- Encloses the fuse monitor on the window of a 690 V fuse switch. The circuit is tied to the mains, so fingers must be kept off it.
- Datum: unit's middle line, height of the lower window screw, window's front face there. The window leans 2.5°, top forward.
- Window screw holes, 3.2 mm, from behind: (27, 0) and (-27, 62).
- Lead holes to cover, 5.5 mm: x -31, -23, 35.5 at height 0; x -35.5, 23, 31 at 62.
- Upright board: x ±39, heights -7.5 to 58.4, front face 32.4 mm out, 1.6 mm thick, cut away beyond x 22 below height 5. Screw holes (±35, 22) and (6, -3.5).
- On it: display 20 x 15 x 5 mm at (-7, 38), with a 0.25 mm film over it; 9 mm square keys at (11, 43.5), (11, 32.5), (23, 38).
- Signal plug behind the board at x -17: 15.2 mm wide, 15 mm deep, projecting 10 mm below the board. Cover it from the front.
- A flat film seals the front.
- Room: 40.5 mm out from the window at the datum, plus the film.
- 20,000 a year.

A mains-tied circuit needs a case that insulates and resists flame, and 20,000 a year pays for a mould. I use PA6-GF30 V0 with 2.5 mm walls, at least 0.5° draft on them, and radii of 1 mm or more where they meet inside.

The rim is cut at 2.5° to sit on the leaning window, while the front stays parallel to the board. Both window screws enter long bosses from behind. Their holes end over 24 mm short of the front, so no metal comes through.

Three posts carry the board, 5.6 mm behind the front wall. That takes the 5 mm display and its film with 0.35 mm to spare. The posts' pilot holes leave 2 mm of closed wall.

Key openings are 9.6 mm square, 0.3 mm clear a side. The display opening is 13.5 x 10 mm, which leaves at least 2.5 mm all round to glue the film to.

The plug's opening, 17.6 x 15.6 mm, is in the lower wall and needs one slide. In front of it the front wall runs on 8 mm as a shield, 1.5 mm past the plug's end.

The model, in build123d:

```python
"""Monitor housing. X runs across, Y up and Z forward; the brief's datum lies at (0, 106, 132.2)."""

from functools import cache
from math import cos, radians, sin
from build123d import *

HEIGHT = 306
DEPTH = 192.7
WALL, DRAFT, PLAY = 2.5, 0.5, 0.3
ROOT = 1
FIN_Z = -20
TRAY_Z = 127
WINDOW_Y = (53, 215)
WINDOW_Z = 137
TILT = 2.5
PANE = Plane((0, WINDOW_Y[1], WINDOW_Z), (1, 0, 0), (0, -sin(radians(TILT)), cos(radians(TILT))))
FIXINGS = ((-27, 168), (27, 106))
MONITOR_X, MONITOR_Y, MONITOR_Z = 43, (95, 171), DEPTH + FIN_Z
DISPLAY, KEYS = (-7, 144), ((11, 149.5), (11, 138.5), (23, 144))
KEY = 9
BOARD_Z = 163
BOARD_T = 1.6
BOARD_SCREWS = ((-35, 128), (35, 128), (6, 102.5))
SIGNAL_X, SHIELD_W = -17, 34
SIGNAL_W, SIGNAL_H = 17, 15
SWITCH_Z = BOARD_Z + BOARD_T
CUT = Mode.SUBTRACT


def span(x0, x1, y0, y1, mode=Mode.ADD):
    """A rectangle between its edges."""
    with Locations(((x0 + x1) / 2, (y0 + y1) / 2)):
        Rectangle(abs(x1 - x0), abs(y1 - y0), mode=mode)


def prism(outline, z0, z1, mode=Mode.ADD, draft=DRAFT):
    """Extrudes an outline from z0 to z1, narrowing by the draft."""
    with BuildPart() as feature:
        extrude(outline, abs(z1 - z0), taper=draft)
    add((feature.part if z1 > z0 else feature.part.mirror(Plane.XY)).translate((0, 0, z0)), mode=mode)


def pad(x0, x1, y0, y1, z0, z1, mode=Mode.ADD, draft=DRAFT):
    """A rectangular rib or pocket."""
    with BuildSketch() as outline:
        span(x0, x1, y0, y1)
    prism(outline.sketch, z0, z1, mode, draft)


def boss(d, z0, z1, mode=Mode.ADD, draft=DRAFT):
    """A round boss or hole."""
    with BuildSketch() as outline:
        Circle(d / 2)
    prism(outline.sketch, z0, z1, mode, draft)


def inside_corners(part):
    """The edges at which two faces meet in a sharp inside corner."""
    seen, corners = {}, ShapeList()
    for face in part.faces():
        for edge in face.edges():
            normal = face.normal_at(edge @ 0.5)
            if normal.cross(seen.setdefault(edge, normal)).dot(edge % 0.5) < -0.5:
                corners.append(edge)
    return corners


@cache
def monitor_body(w):
    """The monitor's outside, set in by w."""
    (y0, y1), front = MONITOR_Y, MONITOR_Z - w
    with BuildPart() as body:
        with BuildSketch(Plane.YZ):
            with BuildLine():
                Polyline((y1 - w, front), (y0 + w, front), (y0 + w - 1, TRAY_Z), (y1 + 6.5 - w, TRAY_Z))
                RadiusArc((y1 + 6.5 - w, TRAY_Z), (y1 - w, front), -220)
            make_face()
        extrude(amount=MONITOR_X + 1, both=True)
        pad(w - MONITOR_X - 0.5, MONITOR_X + 0.5 - w, 0, HEIGHT, TRAY_Z, MONITOR_Z + 1, Mode.INTERSECT)
        fillet(body.edges().filter_by(Axis.Y).group_by(Axis.Z)[-1], 5 - w)
    return body.part


@cache
def make_monitor_housing():
    inner = MONITOR_Z - WALL
    with BuildPart() as housing:
        add(monitor_body(0))
        add(monitor_body(WALL), mode=CUT)
        fillet(inside_corners(housing.part), ROOT)
        with BuildSketch(Plane.XY.offset(inner)) as shield:
            span(SIGNAL_X - SHIELD_W / 2, SIGNAL_X + SHIELD_W / 2, MONITOR_Y[0] - 8, MONITOR_Y[0] + 1)
            fillet(shield.vertices().group_by(Axis.Y)[0], 2)
        extrude(amount=WALL)
        with Locations(FIXINGS):
            boss(6.4, inner + 1, TRAY_Z)
            boss(2.6, TRAY_Z, 148, CUT)
        with Locations(BOARD_SCREWS):
            boss(4.8, inner, SWITCH_Z)
            boss(1.8, SWITCH_Z, inner + 0.5, CUT, 0)
        split(bisect_by=PANE)
        pad(SIGNAL_X - SIGNAL_W / 2 - PLAY, SIGNAL_X + SIGNAL_W / 2 + PLAY, 90, MONITOR_Y[0] + 3, BOARD_Z - SIGNAL_H - PLAY, BOARD_Z + PLAY, CUT, 0)
        with BuildSketch(Plane.XY.offset(inner)):
            with Locations(KEYS):
                Rectangle(KEY + 2 * PLAY, KEY + 2 * PLAY)
            with Locations(DISPLAY):
                Rectangle(13.5, 10)
        extrude(amount=WALL, mode=CUT)
    return housing.part


result = make_monitor_housing()
```
